- Carries a stool's seat and sets its height when turned by hand; it is in plain view, and no metal may show.
- Datum: the top of the fixed nut, with the seat at its usual setting. From there the seat goes 22 mm down and 78 mm up.
- Nut: 40 mm deep, 35 mm bore, grooves 43 mm across; one right-hand start, pitch 8 mm, 60° between flanks.
- Guide: a 22.5 mm bore, 9.9 mm thick, centred 188 mm below the datum. It must hold throughout the travel.
- Seat: a plate 18 mm thick with a 60 mm bore, its underside 22 mm above the datum; on it a board 25 mm thick with a 48 mm bore. An 8 mm pin crosses the plate at mid-thickness.
- The floor is 365 mm below the datum.
- Loads: 1,600 N central; or 1,100 N placed 100 mm off centre.
- Rooms at 40 to 60% humidity. 120 a year.

Straight-grained beech takes a clean thread and can be turned from one bar. The thread is 42 mm across and 4 mm deep, with rounded crests that resist chipping. It starts 118 mm below the datum, so that the whole nut is still filled at the top of the travel, and runs out into a 33.5 mm neck. There 110 Nm gives 30 MPa.

The head fills the plate at 60 mm, and its shoulder carries the board. The pin crosses here because a hole through the 34 mm thread root would raise the stress to about 47 MPa; in the head it is 7 MPa. A 48 mm tenon, 24 mm long, fills the board.

The 22 mm tail is 193 mm long, with a round tip that finds the guide. At full height its straight part still reaches 29 mm below the guide. Its root, rounded to 3 mm, could then see up to 91 MPa if the nut took none of the moment, so it must be load-tested.

Nothing stops the spindle at the top of the travel: wound 40 mm further, it leaves the nut, and a sitter could fall. So one turn of the thread's crest, which runs 0.5 mm clear of the nut and so keeps its paint, is painted bright yellow, from 32 to 40 mm above the thread's lower end. When that turn shows above the nut, the seat is too high and must be wound down. The spindle is stained dark and oiled; the paint goes on between the two, as it wouldn't hold on oil.

The part in FreeCAD (millimetres):

```python
"""Spindle. The origin is at the lower end of the thread."""

import FreeCAD as App
import Part
from FreeCAD import Vector
from math import cos, radians, sin, sqrt, tan

GLUE = 0.1
LEAD_IN = 1  # chamfer on the upper edges of head and tenon
MORTISE_ROOM = 1  # the tenon ends this far below the board's top
THREAD_D, THREAD_DEPTH, PITCH, THREAD_ANGLE = 42, 4, 8, 60
ROOT_W, CREST_R, CREST_FLAT = 1, 1.8, 0.1  # one turn of the crest, 32 to 40 mm above the thread's lower end, is painted bright yellow
TIP_Z, SHOULDER_Z, TAIL_D = 54, 247, 22
NECK_D, NECK_L, ROOT_FILLET = 33.5, 10, 3  # the thread runs out into a neck; neck and tail are rounded at their roots
HEAD_D, SOCKET_D = 60, 48  # the head fills the cleat and carries the board; the tenon above it fills the board
SEAT_BOTTOM = 404
LEATHER_T = 1
BOARD_T = 25
CLEAT_W = 90
CLEAT_T = 18
PIN_D, PIN_L = 8, CLEAT_W  # stock beech dowel
BOARD_Z = SEAT_BOTTOM + LEATHER_T
CLEAT_Z = BOARD_Z - CLEAT_T
SPINDLE_TENON_L = BOARD_T - MORTISE_ROOM
THREAD_L = CLEAT_Z - NECK_L - SHOULDER_Z
THREAD_CHAMFER = (THREAD_D - NECK_D) / 2
ROOT_R = THREAD_D / 2 - THREAD_DEPTH


def polyline(*points):
    """Straight lines through points (x, z) in the XZ plane."""
    return Part.makePolygon([Vector(x, 0, z) for x, z in points])


def arc(*points):
    """An arc through three points (x, z) in the XZ plane."""
    return Part.Arc(*[Vector(x, 0, z) for x, z in points]).toShape()


def thread_groove(section, start, turns):
    """A section in the XZ plane, wound about Z from the height start."""
    helix = Part.Wire(Part.makeLongHelix(PITCH, turns * PITCH, ROOT_R, 0))
    return helix.makePipeShell([section], True, True).translated(Vector(0, 0, start))


def crest_centre():
    """Centre of the round on the spindle's crest: its radius, and its height over the groove's middle."""
    r, half = THREAD_D / 2 + CREST_FLAT - CREST_R, radians(THREAD_ANGLE / 2)
    return r, ROOT_W / 2 + (r - ROOT_R) * tan(half) + CREST_R / cos(half)


def spindle_groove_section():
    """A vee with a flat root, whose flanks round off into the crests."""
    r, h = crest_centre()
    start = radians(THREAD_ANGLE / 2 - 90)
    (x0, y0), (x1, y1), (x2, y2) = [
        (r + CREST_R * cos(a), h + CREST_R * sin(a)) for a in (start, start / 2, 0)
    ]
    return Part.Wire([
        polyline((ROOT_R, -ROOT_W / 2), (ROOT_R, ROOT_W / 2), (x0, y0)),
        arc((x0, y0), (x1, y1), (x2, y2)),
        polyline((x2, y2), (THREAD_D / 2 + 1, h), (THREAD_D / 2 + 1, -h), (x2, -y2)),
        arc((x2, -y2), (x1, -y1), (x0, -y0)),
        polyline((x0, -y0), (ROOT_R, -ROOT_W / 2)),
    ])


tip, head, neck_r = TIP_Z - SHOULDER_Z, THREAD_L + NECK_L, NECK_D / 2
tail_r = TAIL_D / 2
head_r, tenon_r = (HEAD_D - GLUE) / 2, (SOCKET_D - GLUE) / 2
head_top = head + CLEAT_T
tenon_top = head_top + SPINDLE_TENON_L
bulge = 1 - sqrt(0.5)  # from a corner's sides to the middle of its round, per unit of radius
groove = thread_groove(spindle_groove_section(), -PITCH, THREAD_L // PITCH + 2)

profile = Part.Wire([
    arc((0, tip), (tail_r * sqrt(0.5), tip + tail_r * bulge), (tail_r, tip + tail_r)),
    polyline((tail_r, tip + tail_r), (tail_r, -ROOT_FILLET)),
    arc(
        (tail_r, -ROOT_FILLET),
        (tail_r + ROOT_FILLET * bulge, -ROOT_FILLET * bulge),
        (tail_r + ROOT_FILLET, 0),
    ),
    polyline(
        (tail_r + ROOT_FILLET, 0),
        (neck_r, 0),
        (THREAD_D / 2, THREAD_CHAMFER),
        (THREAD_D / 2, THREAD_L - THREAD_CHAMFER),
        (neck_r, THREAD_L),
        (neck_r, head - ROOT_FILLET),
    ),
    arc(
        (neck_r, head - ROOT_FILLET),
        (neck_r + ROOT_FILLET * bulge, head - ROOT_FILLET * bulge),
        (neck_r + ROOT_FILLET, head),
    ),
    polyline(
        (neck_r + ROOT_FILLET, head),
        (head_r, head),
        (head_r, head_top - LEAD_IN),
        (head_r - LEAD_IN, head_top),
        (tenon_r, head_top),
        (tenon_r, tenon_top - LEAD_IN),
        (tenon_r - LEAD_IN, tenon_top),
        (0, tenon_top),
        (0, tip),
    ),
])
spindle = Part.Face(profile).revolve(Vector(0, 0, 0), Vector(0, 0, 1), 360).cut(groove)
pin = Part.makeCylinder(PIN_D / 2, PIN_L, Vector(0, -PIN_L / 2, head + CLEAT_T / 2), Vector(0, 1, 0))

result = spindle.cut(pin)
Part.show(result)
```
